- Non-return flap on a suction inlet in the floor of a pool cleaner. It lets water and dirt up into the debris room and covers the inlet when the pump stops.
- Datum: centre of the inlet, on top of its rim. The opening is 20 mm (x) by 58 mm (y), with a flat rim 2.8 mm wide.
- It is held along one long side only. Two screws stand at x = 18.5, y = ±15, inside sleeves 5.5 mm across. The sleeves carry a clamping bar, 8.5 x 42 mm, whose underside is 0.8 mm above the rim. They stand on two bosses 7.2 mm across, joined by a rib 1.6 mm wide; bosses and rib are level with the rim and back the rubber under the bar.
- Flow: 50 l/min through each inlet. The flap should swing up by about 60°.
- Chlorinated or salt water, sand, leaves.
- 60,000 a year.

The flap has to open on very little: 50 l/min through 20 x 58 mm is 0.7 m/s, which pushes with about 0.3 N. A hinge would collect sand, so the flap is its own hinge: a flat piece of 1 mm EPDM, cut on a steel-rule die. EPDM stands chlorine, and at this thickness 0.3 N bends it wide open.

It measures 25 x 63 mm over the inlet, which laps the rim by 2.5 mm all round and stays within it. On the clamped side a tab 43 mm wide runs out to x = 24.5. The bar squeezes the rubber from 1 to 0.8 mm, enough to grip, while the sleeves stop the screws from crushing it. The two holes are 5.7 mm, so they slip over the sleeves and locate the flap. All outer corners are rounded, 4 to 6 mm at the free and clamped ends.

CAD program (CadQuery, mm):

```python
"""Inlet flap. Lies on the inlet and bends up beside its retainer"""

import cadquery as cq

SMALL_HEAD = 5.5
INLET = (20, 58)
INLET_FLAP_T = 1
INLET_SCREW_X = 18.5
INLET_SCREW_PITCH = 30

INLET_SCREWS = [(INLET_SCREW_X, side * INLET_SCREW_PITCH / 2) for side in (1, -1)]

x, y, tab_x, tab_y = INLET[0] / 2 + 2.5, INLET[1] / 2 + 2.5, INLET_SCREW_X + 6, INLET_SCREW_PITCH / 2 + 6.5

tab = (
    cq.Workplane("XY")
    .box(tab_x, 2 * tab_y, INLET_FLAP_T, centered=(False, True, False))
    .edges("|Z and >X")
    .fillet(4)
)

flap = (
    cq.Workplane("XY")
    .box(2 * x, 2 * y, INLET_FLAP_T, centered=(True, True, False))
    .edges("|Z and <X")
    .fillet(6)
    .edges("|Z and >X")
    .fillet(5)
    .union(tab)
)

# inner corners between the flap and its screw tab
flap = (
    flap.edges("|Z")
    .filter(lambda e: abs(e.Center().x - x) < 0.01 and abs(abs(e.Center().y) - tab_y) < 0.01)
    .fillet(2)
)

flap = (
    flap.faces(">Z")
    .workplane(origin=(0, 0, 0))
    .pushPoints(INLET_SCREWS)
    .hole(SMALL_HEAD + 0.2)
)

result = flap
```
